Front cover of a hand-held electronic pipette. It frames the display and guides the thumb button that strips the tips. Sizes in mm: y up from the handle's foot, z forward from its axis.
- Fills the housing's front opening, y 40 to 106, flush with the handle. The crown lies at z 15, rising to 16.5 from y 80 on. The sides reach back to z 4.
- Main board: front face at z 5, with 2 mm holes at x ±6.5, y 46 and 93.2. Tapping screws 1.7 x 10 come through them from behind and reach z 9.3.
- Display: 16 x 29, centred at y 72.5, front at z 13.2. A clear window, 19.8 x 34.8 x 1.05, covers it; the button must pass over without scuffing it.
- Button stem: 4.4 wide, lower face at y 100.5. It enters from the upper end and must stop after 6.
- The button presses on the face and lifts under it, beside the stem, with 35 N each.
- Wiped with 70% ethanol. 10,000 a year.

This cover is both a display frame and a slideway that takes 35 N up and down from the thumb button. At 10,000 a year I mould it in PC, which is tough; its resistance to ethanol is to be tested.

The skin is 2.15 mm thick. A recess of 20 x 35 mm, 1.2 mm deep, leaves a ledge for the 1.05 mm window. The window then lies 0.15 mm below the face, out of the button's way. The opening inside the ledge is 16.8 x 29.8 mm, because the skin curves back to the level of the display's edges and must clear them.

The stem's slot is 4.8 mm wide and open at the top, so the button slides in. Its closed end at y 94.5 stops the stem after 6 mm.

Four bosses stand on the board, with 1.45 mm pilot holes for tapping screws from behind. The holes end at the skin, so nothing shows on the face.

CAD program (CadQuery, mm):

```python
"""Fascia."""

import math

import cadquery as cq

DRAFT = 0.6
PLAY = 0.1
EJECT = 6
PILOT_D = 1.45
BOSS_D = 4.2
HANDLE = [
    (0, 12.7, 0, -11.5, 11.5, 2.1, 1),
    (20, 14, 20, -12.5, 12.2, 2.4, 0),
    (40, 15, 40, -13, 12.8, 2.8, 0),
    (60, 16.2, 60, -14, 13.6, 3.1, 0),
    (80, 16.5, 77, -14.2, 14.2, 3.2, 0),
    (94, 16.5, 86, -14.2, 14.3, 3.2, 0),
    (104, 16.5, 90, -14.5, 14.3, 3.3, 0),
    (108.5, 16.5, 91.5, -15, 14.3, 3.6, 0),
    (108.5, 11, 92.5, -16, 14.3, 3.8, 0),
    (108.5, -2, 93, -17.5, 14.2, 3.8, 0),
    (109, -21, 93.5, -21, 13.7, 3.8, 0),
    (104, -28, 93, -25.5, 12, 3.5, 0),
    (98.5, -33.5, 91, -29, 10.7, 3.3, 0),
    (94, -37, 88.5, -32, 9.5, 3.2, -2),
    (91, -37, 88.5, -35, 7.5, 3, -2),
]
WALL = 2
LEDGE = 1.05
SECTIONS = 80
FASCIA_EDGE = [(40, 15), (41, 13), (44, 11.4), (56, 8.8), (72, 5.8), (88, 4.3), (99, 3.8), (102.5, 5), (104.3, 9), (106.3, 16)]
WINDOW_Y = 72.5
WINDOW_SIZE = (20, 35)
WINDOW_SINK = 0.15
DISPLAY_SIZE = (16, 29, 1.6)
ROD_Z = 9.3
STEM_Y = (100.6, 105)
STEM_HALF = 2.2
BOARD_T = 1
BOARD_Z = 4
BOARD_SCREWS = [(x, y) for y in (46, 93.2) for x in (-6.5, 6.5)]


def screw_holes(z, places, depth):
    """Pilot holes, running forward from the board's front face at z."""
    return (
        cq.Workplane("XY", origin=(0, 0, z - 1))
        .pushPoints(places)
        .circle(PILOT_D / 2)
        .extrude(depth + 1, taper=DRAFT)
    )


def handle_ring(before, row, after, inset):
    """Points round one row of the handle, set in by inset; y and z stand as one complex number."""
    ways = [(way := complex(*after[k:k + 2]) - complex(*before[k:k + 2])) / abs(way) for k in (0, 2)]
    front, rear = complex(*row[:2]) - 1j * inset * ways[0], complex(*row[2:4]) + 1j * inset * ways[1]
    half, n, lean = row[4] - inset, row[5], math.tan(math.radians(row[6]))
    for k in range(-12, 21):
        c, s = math.cos(k * math.pi / 16), math.sin(k * math.pi / 16)
        out = (abs(c) ** n + abs(s) ** n) ** (-1 / n)
        x = half * s * out
        side = (front + rear + (front - rear) * c * out) / 2 + x * lean * ways[0]
        yield x, side.real, side.imag


def handle_body(inset=0):
    """Grip and hook as one smooth solid; with inset, the room in it."""
    rows = HANDLE
    for _ in range(6):  # rounds the corners between the rows
        rows = [
            rows[0],
            *([u + (v - u) * t for u, v in zip(a, b)] for a, b in zip(rows, rows[1:]) for t in (0.25, 0.75)),
            rows[-1],
        ]
    rings = [list(handle_ring(*three, inset)) for three in zip([rows[0], *rows], rows, [*rows[1:], rows[-1]])]
    run = [0]
    for a, b in zip(rings, rings[1:]):
        run.append(run[-1] + math.fsum(map(math.dist, a, b)) / len(a))
    even = []
    for k in range(SECTIONS + 1):
        reach = inset + (run[-1] - 2.3 * inset) * k / SECTIONS + 1e-6
        ring = rings[sum(r <= reach for r in run) - 1]
        even.append([cq.Vector(*p) for p in ring])
    skin = cq.Face.makeSplineApprox(even, tol=0.02, minDeg=3)
    ends = [cq.Face.makeFromWires(cq.Wire.assembleEdges([edge])) for edge in skin.Edges() if edge.IsClosed()]
    return cq.Solid.makeSolid(cq.Shell.makeShell([skin, *ends]))


def fascia_region(gap=0):
    """What the fascia takes of the handle, less a gap."""
    sections = []
    for x in (-26, 0, 26):
        inset = gap + abs(x) * math.tan(math.radians(1))
        edge = [(y + inset * (1 - 2 * (y - FASCIA_EDGE[0][0]) / 66), z + inset) for y, z in FASCIA_EDGE]
        section = (
            cq.Workplane("YZ", origin=(x, 0, 0))
            .spline(edge)
            .lineTo(edge[-1][0] + 3.5, 30)
            .lineTo(edge[0][0] - 1.5, 30)
            .close()
        )
        sections.append(section.val())
    return cq.Solid.makeLoft(sections, ruled=True)


recess = (
    cq.Workplane("XY", origin=(0, WINDOW_Y, BOARD_Z))
    .rect(*WINDOW_SIZE)
    .extrude(20)
    .edges("|Z")
    .fillet(4)
    .cut(handle_body(LEDGE + WINDOW_SINK))
)
inside = (
    cq.Workplane("XY", origin=(0, 0, BOARD_Z + BOARD_T))
    .pushPoints(BOARD_SCREWS)
    .circle(BOSS_D / 2 - 0.2)
    .extrude(12, taper=-1.2)
    .cut(screw_holes(BOARD_Z + BOARD_T, BOARD_SCREWS, 12))
    .intersect(handle_body(WALL - 0.5))
)
display = (
    cq.Workplane("XY", origin=(0, WINDOW_Y, ROD_Z))
    .rect(DISPLAY_SIZE[0] + 0.8, DISPLAY_SIZE[1] + 0.8)
    .extrude(10)
    .edges("|Z")
    .fillet(1.2)
)
stem_start = STEM_Y[0] - EJECT - PLAY
stem = cq.Workplane("XY", origin=(0, stem_start, ROD_Z)).box(
    2 * (STEM_HALF + 0.2), STEM_Y[1] + 5 - stem_start, 10, centered=(True, False, False)
)

result = (
    cq.Workplane(obj=handle_body())
    .intersect(fascia_region(PLAY))
    .cut(handle_body(WALL + WINDOW_SINK))
    .union(inside)
    .cut(recess)
    .cut(display)
    .cut(stem)
)
```
